At the foot of a small worm gear, this piece passes the push of an M4 set screw with a flat point, about 2.5 mm wide, to a sealed 695 bearing (5 × 13 × 4 mm, inner ring 7.6 mm across), so that the screw can take out the worm's end float. It lies in grease below the bearing, in a 13 mm bore with 2.3 mm of depth, and the worm shaft ends flush with the bearing's lower face. The worm thrusts with up to 250 N in either direction; 300 pieces a year.

The screw pushes in the middle, but only the bearing's outer ring may be touched; pressure on the turning inner ring or the shaft would brake the worm. A disc with a recess does this: 10 mm wide and 0.5 mm deep, it clears inner ring and shaft end and leaves a rim that bears on the outer ring.

The disc is 12.9 mm across, so it slides in the 13 mm bore, and 2 mm thick, which leaves 0.3 mm of depth for adjustment. Over the recess 1.5 mm remains. With 250 N from a 2.5 mm screw point, that floor sees about 160 MPa, well inside what drawn free-cutting steel bears. 

It is turned and recessed from bar and zinc-plated. Edges of 0.3 mm help it into the bore.

The model, in CadQuery:

```python
"""Thrust disc."""

import cadquery as cq

BEARINGS = {626: (6, 19, 6, 10.2), 695: (5, 13, 4, 7.6), 6000: (10, 26, 8, 15.1), 6001: (12, 28, 8, 17.1), 6801: (12, 21, 5, 14.9), 6802: (15, 24, 5, 17.9)}  # all sealed: bore, outside, width, inner ring
SMALL_EDGE = 0.3  # chamfers on small sleeves
END_PLAY = 0.1
THRUST_DISC = 2  # a screw under it takes the worm's end float out


disc = (
    cq.Workplane("XY")
    .circle((BEARINGS[695][1] - END_PLAY) / 2)
    .extrude(-THRUST_DISC)
    .edges("%CIRCLE")
    .chamfer(SMALL_EDGE)
    .faces(">Z")
    .workplane(origin=(0, 0, 0))
    .hole(10, 0.5)  # it bears on the outer ring only
)

result = disc
```
